The chip drum of a dust collector is rolled in under a lid that then comes down over its rim. Something has to halt the drum in the right place, both lengthwise and sideways. Positions are from the drum's axis when it is home, and from the floor.

- Drum: 620 mm outside diameter. Its floor plate, which stiffens the thin wall, has its top at 77 mm.
- The lid's skirt has 6 mm of play round the drum's rim.
- Support: a cross member 50 mm wide, centred 353 mm behind the axis, with its underside at 80 mm. A 4 mm hole in the middle of that underside vents the tube for welding and coating.
- One person pushes the drum in with up to 50 kg of chips; allow 200 N.
- The drum leaves forwards and must not be held.
- 2,000 a year, for workshops full of wood dust.

A round drum pushed into a V settles on two flanks, which stop and centre it at once. I cut that V in a flat 3 mm S235 plate by laser; it needs no bend, and is welded under the cross member and powder-coated.

Each flank leans 20° from square across the drum's path and lies 310 mm from the drum's axis, the drum's own radius. The drum touches at 310 x sin 20° = 106 mm either side of the middle. The plate is 250 mm wide, so both contacts lie clear of the rounded tips. 

Under the cross member the plate lies between 77 and 80 mm, directly above the drum's floor plate, where the wall is hard to dent. A 200 N push gives 200/(2 x cos 20°) = 106 N on each flank, in the plane of the plate. The back edge reaches the member's centreline, which leaves at least 23 mm of overlap for welding. It also runs across the member's vent and covers half of it, so the weld along this edge must stop 10 mm short of the vent on either side.

The model, in build123d:

```python
"""Drum stop. A V under the inner cross member: it meets the drum just above the drum's floor plate, and centres it on z. The stop's underside, z = 0, lies 77 mm above the workshop's floor."""

import math
from build123d import *

BASE_X0 = -735
CROSS_W = 50
CROSS_XS = (BASE_X0 + CROSS_W / 2, -353)
CRADLE_W, CRADLE_T, CRADLE_SPLAY = 250, 3, 20  # stops the drum under its lid
DRUM_R = 310


def slope(degrees):
    return math.tan(math.radians(degrees))


back, half = CROSS_XS[1], CRADLE_W / 2
throat = -DRUM_R / math.cos(math.radians(CRADLE_SPLAY))
horn = throat + half * slope(CRADLE_SPLAY)
with BuildPart() as stop:
    with BuildSketch() as outline:
        Polygon((back, half), (back, -half), (horn, -half), (throat, 0), (horn, half), align=None)
        fillet(outline.vertices(), 2 * CRADLE_T)
    extrude(amount=CRADLE_T)

result = stop.part
```
